- Two of these keep the pads in a disc-brake caliper. Drawn out by hand, they free the pads. 2,400 a year.
- It passes through 5.2 mm holes in both caliper halves. From the outboard seat, 10 mm across, to the inboard seat is 82 mm.
- Inboard it is held by a DIN 6799 clip, size 4, 0.7 mm thick.
- Each pad has a slot 5.5 mm high for it. New pads stand about 1 mm too high on their springs until the pin goes in.
- The rotor's rim turns 5.1 mm from the pin's axis; keep 1.5 mm clear.
- It carries only the springs' push, under 30 N a pad, and no braking force.
- Exposed to road spray.

With so little load, clearance and handling set the sizes. A 5 mm shank leaves 2.6 mm to the rotor's rim and slides freely in its holes.

The end tapers from 5 to 2 mm over 3 mm. With the slot's play that takes up 1.75 mm, so pushing the pin home draws a new pad down against its springs.

The domed head is 8 mm across and sits within the 10 mm seat. The clip's groove starts 82.4 mm under the head, which leaves 0.45 mm of end play, counting the clip's own 0.05 mm in the groove. It is 4 mm in diameter and 0.75 mm wide, to suit the standard clip.

The pin is cold headed from C45 wire, which forms the head without turning a whole bar down to 5 mm. The lathe then cuts only point and groove. Zinc with a yellow passivation protects it from the spray.

The part in OpenSCAD (millimetres):

```openscad
// Pad pin.

$fn = 96;

FLANK_Z = 42;
PIN_SEAT_Z = FLANK_Z - 2;
PIN_D = 5;
PIN_HEAD_D = 8;
PIN_RIM = 1.5;
PIN_GRIP = PIN_SEAT_Z + FLANK_Z + 0.4;
PIN_GROOVE_D = 4;
PIN_GROOVE_W = 0.75;  // DIN 6799 groove
PIN_END = 5;
PIN_TIP_D = 2;
PIN_POINT = 3;  // the point draws the pad down against its springs
PIN_L = PIN_GRIP + PIN_GROOVE_W + PIN_END;

r = PIN_D / 2;
head = PIN_HEAD_D / 2;

module pin() {
    rotate_extrude()
        polygon(concat(
            [
                [0, -PIN_L],
                [PIN_TIP_D / 2, -PIN_L],
                [r, PIN_POINT - PIN_L],
                [r, -PIN_GRIP - PIN_GROOVE_W],
                [PIN_GROOVE_D / 2, -PIN_GRIP - PIN_GROOVE_W],
                [PIN_GROOVE_D / 2, -PIN_GRIP],
                [r, -PIN_GRIP],
                [r, 0],
                [head, 0]
            ],
            [for (a = [0 : 360 / $fn : 90]) [head * cos(a), PIN_RIM + head * sin(a)]]
        ));
}

pin();
```
